A servo's brass pinion, 20 teeth of module 0.8, turns a robot's camera head through this part, with up to 0.95 N m at the head. The pinion is 20 mm from the pan axis. Heights are from the deck: pinion teeth from 7.4 to 12.7 mm; a fixed retainer plate with a 23.5 mm hole from 13.34 to 14.25 mm; a 17 × 26 × 5 mm bearing from 14.25 to 19.25 mm; then a turntable with a 1.15 mm hub and a 2.5 mm plate, which must be driven without slip and clamped by an M16 × 0.75 nut 2.4 mm thick. A slip ring, 12.5 mm in diameter, stands inside from 11 mm upward. A fixed fork of 10.4 mm enters from below up to 10.6 mm; the plate that it stands on reaches up to 7 mm. The drum keeps out most grit. Production is 100 a year.

The centre distance settles the gear: 0.8 × (20 + z) / 2 = 20 gives 30 teeth. At 0.95 N m the teeth carry 79 N. With a 4.8 mm face that is roughly 57 MPa at the root, comfortable for 6061-T6.

Gear and hollow spindle are one piece, so no joint between them can slip or run out. A 19.6 mm shoulder carries the bearing's inner ring. The 17 mm seat is 4.8 mm long, 0.2 mm less than the ring, so the turntable clamps the ring and not the end of the seat.

The 16 mm end has a flat 7.3 mm from the axis, which drives the turntable, and 3.6 mm of thread for the nut. Inside, a 12.6 mm bore takes the slip ring down to a ledge, and 11.4 mm below it clears the fork. The wall is thinnest at the flat, 1.0 mm.

Thread, seat, blank and bore are turned in one chucking; the flat is then milled and the teeth hobbed.

The model, in CadQuery:

```python
"""Pan gear. Gear and hollow spindle in one. z = 0 is the gear's underside, 7.6 mm above the deck."""

import math
import cadquery as cq

SHEET = 2.66
MODULE = 0.8
GEAR_TEETH = 30
BACKLASH = 0.08
GEAR_T = 4.8
DRUM_STANDOFF_L = 16
GEAR_Z, RETAINER_Z = 7.6, DRUM_STANDOFF_L - SHEET  # above the deck
BEARING_BORE = 17
BEARING_T = 5
RETAINER_T = 0.91
BEARING_Z = RETAINER_Z + RETAINER_T
SPINDLE_SHOULDER_D, SPINDLE_SEAT_L, SPINDLE_FLAT, SPINDLE_FLAT_L = 19.6, 4.8, 7.3, 6.4
SPINDLE_D = 16
TABLE_T = 2.5
TABLE_HUB_H = 1.15
TABLE_NUT_T = 2.4
TABLE_Z = BEARING_Z + BEARING_T + TABLE_HUB_H
SPINDLE_L = TABLE_Z + TABLE_T + TABLE_NUT_T - GEAR_Z
SLIP_D = 12.5
SLIP_Z = 11
SPINDLE_BORE, SPINDLE_LEDGE_D = SLIP_D + 0.1, 11.4


def polar(r, angle):
    return r * math.cos(math.radians(angle)), r * math.sin(math.radians(angle))


def gear_outline(teeth):
    """Involute teeth, 20 degrees; one tooth lies on +X."""
    pitch, pressure = MODULE * teeth / 2, math.radians(20)
    base, root, tip = pitch * math.cos(pressure), pitch - 1.25 * MODULE, pitch + MODULE

    def flank(r):
        roll = math.acos(min(base / r, 1))
        return math.degrees((math.pi * MODULE / 2 - BACKLASH) / (2 * pitch) + math.tan(pressure) - pressure - math.tan(roll) + roll)

    start = max(base, root + 0.1)
    middle = (start + tip) / 2
    step = 360 / teeth
    outline = cq.Workplane("XY").moveTo(*polar(root, -flank(start)))
    for k in range(teeth):
        a = 360 * k / teeth
        outline = (
            outline.lineTo(*polar(start, a - flank(start)))
            .threePointArc(polar(middle, a - flank(middle)), polar(tip, a - flank(tip)))
            .threePointArc(polar(tip, a), polar(tip, a + flank(tip)))
            .threePointArc(polar(middle, a + flank(middle)), polar(start, a + flank(start)))
            .lineTo(*polar(root, a + flank(start)))
            .threePointArc(polar(root, a + step / 2), polar(root, a + step - flank(start)))
        )
    return outline.close()


shoulder = BEARING_Z - GEAR_Z
seat = (  # k6 seat of the 6803
    cq.Workplane("XY")
    .circle(BEARING_BORE / 2)
    .extrude(shoulder + SPINDLE_SEAT_L)
    .faces(">Z")
    .edges()
    .chamfer(0.3)
)
spindle = cq.Workplane("XY").circle(SPINDLE_D / 2).extrude(SPINDLE_L).faces(">Z").edges().chamfer(0.3)
flat = (  # drives the turntable
    cq.Workplane("XY")
    .box(SPINDLE_D, SPINDLE_D, SPINDLE_FLAT_L, centered=(False, True, False))
    .translate((SPINDLE_FLAT, 0, SPINDLE_L - SPINDLE_FLAT_L))
)

gear = (
    gear_outline(GEAR_TEETH)
    .extrude(GEAR_T)
    .union(cq.Workplane("XY").circle(SPINDLE_SHOULDER_D / 2).extrude(shoulder))
    .union(seat)
    .union(spindle)
    .copyWorkplane(cq.Workplane("YX"))
    .pushPoints([(0, 0)])
    .cskHole(SPINDLE_LEDGE_D, SPINDLE_LEDGE_D + 0.6, 90)
    .copyWorkplane(cq.Workplane("XY", origin=(0, 0, SPINDLE_L)))
    .pushPoints([(0, 0)])
    .cskHole(SPINDLE_BORE, SPINDLE_BORE + 0.6, 90, depth=GEAR_Z + SPINDLE_L - SLIP_Z)
    .cut(flat)
)

result = gear
```
